Job: the loose half of a clamp that holds a camera on a round mast. It lets a dealer set the camera's height and direction with a hexagon key.

- Mast: 42.4 mm outside diameter, galvanised.
- The fixed half is 72 mm wide and 30 mm high. Its joint face is 1 mm from the mast's axis, on the far side. It has two M6 threads, 58 mm apart, 15 mm deep.
- The screws are M6 × 25 socket heads, with 10 mm heads.
- Camera and hood weigh about 1.3 kg, centred 75 mm beside the mast's axis; reckon with bumps of 5 g.
- The camera must not turn or slip.

Weather: rain and spray. Number: 100 a year.

Bumps try to turn the camera with 1.3 × 9.81 × 5 × 0.075 = 4.8 N m. With only 5 kN in each screw and a friction of 0.15, the two halves hold 2 × 0.15 × 10,000 × 0.0212 = 64 N m. Plain metal on the mast is enough, without teeth or a liner.

The cap has the mast's own radius and stops 1 mm short of the axis. That leaves 2 mm between the halves, so the screws pull on the mast and not on the joint. The wall round the mast is 6 mm.

The ears are 12 mm thick. Of a 25 mm screw, 11 mm then reaches into the thread. Fillets of 6.5 mm join ears and wall, and 12 mm spot faces cut into them so that the heads sit flat.

At this number it is milled from 6061-T6, outline first, then tumbled and anodised.

CAD program (build123d, mm):

```python
"""Saddle cap."""

from build123d import *

MAST_D = 42.4
SADDLE_L = 72
SADDLE_H = 30
SADDLE_T = 31
SADDLE_EAR = 12
SADDLE_SPLIT = 2
SADDLE_BOLTS = 58
CLEAR = {3: 3.4, 4: 4.5, 5: 5.5, 6: 6.6, 8: 9, 10: 11, 12: 13.5}
EY = Vector(0, 1, 0)
EZ = Vector(0, 0, 1)
UP = (Align.CENTER, Align.CENTER, Align.MIN)
SIDES = (-1, 1)


def at(point, z_dir=EZ, x_dir=None):
    return Location(Plane(origin=point, x_dir=x_dir, z_dir=z_dir))


with BuildPart() as cap:
    with BuildSketch() as outline:
        Circle(MAST_D / 2 + 6)
        Rectangle(SADDLE_L, 2 * SADDLE_EAR + SADDLE_SPLIT)
        fillet([v for v in outline.vertices() if abs(v.X) < SADDLE_L / 2 - 1], 6.5)
        Circle(MAST_D / 2, mode=Mode.SUBTRACT)
        split(bisect_by=Plane.XZ.offset(SADDLE_SPLIT / 2))
    extrude(amount=SADDLE_H / 2, both=True)
    with Locations(*[at((side * SADDLE_BOLTS / 2, -SADDLE_EAR - SADDLE_SPLIT / 2, 0), -EY) for side in SIDES]):
        Cylinder(12 / 2, SADDLE_T, align=UP, mode=Mode.SUBTRACT)  # spot faces
        Hole(CLEAR[6] / 2)

result = cap.part
```
